When the heavy lid of our vacuum pot stands open at the back, the centre of mass moves to the rear. Two long feet must keep the pot from tipping. Datum: the pot's vertical axis and the floor. They fix radially under a 10 mm steel bottom plate of 320 mm radius, whose underside is 90 mm above the floor. The shell above it has an outside radius of 305 mm. Each foot must touch the floor at least 540 mm from the axis. Design for 1.3 kN on the tip of one foot. People walk behind the pot, so keep the outer end low. Volume is 600 a year, two per pot.

This is a cantilever: 1.3 kN at the toe, some 234 mm outside the end of the weld. Plate on edge puts the depth where the bending is, so the foot is laser cut from 8 mm S355, welded under the bottom and powder coated. The top slopes from 70 mm high at 312 mm radius down to 16 mm at the toe, 550 mm out. That keeps the end low for passing feet and lets the depth follow the moment. The worst section lies about 400 mm from the axis: 1,300 N × 146 mm on a depth of 45 mm gives about 70 MPa, a fifth of yield. The weld runs from 190 to 312 mm, under the shell wall. Only the last 88 mm is sole. Inside it the underside rises to 16 mm, which helps to keep the toe down on an uneven floor.

The part in OpenSCAD (millimetres):

```openscad
// Rear foot, drawn lying flat: x runs outward from the pot's axis, y up from the floor, z through the plate.

$fn = 96;

PLATE = 8;
FOOT_H = 90;
TOE_R = 338;
TOE_H = 16;
ANKLE_R = 312;
REAR_TOE_R = 550;
REAR_ANKLE_H = 70;
SOLE_L = 88;    // the sole's length
ROOT_R = 190;   // the inner end of the welded edge
FILLET_R = 4;

// The sides run on past the welded edge, so that its corners stay sharp when cut to height.
module long_outline() {
    rise = FOOT_H - TOE_H;
    run = TOE_R - SOLE_L - ROOT_R;
    polygon([
        [REAR_TOE_R - SOLE_L, 0],
        [REAR_TOE_R, 0],
        [REAR_TOE_R, TOE_H],
        [ANKLE_R, REAR_ANKLE_H],
        [ANKLE_R, FOOT_H + rise],
        [ROOT_R - run, FOOT_H + rise],
        [TOE_R - SOLE_L, TOE_H]
    ]);
}

// Rounds the inner corners, then the outer ones.
module rounded(r) {
    offset(r = r) offset(delta = -r)
        offset(r = -r) offset(delta = r)
            children();
}

module outline() {
    intersection() {
        rounded(FILLET_R) long_outline();
        translate([0, -1]) square([REAR_TOE_R + 1, FOOT_H + 1]);
    }
}

linear_extrude(height = PLATE) outline();
```
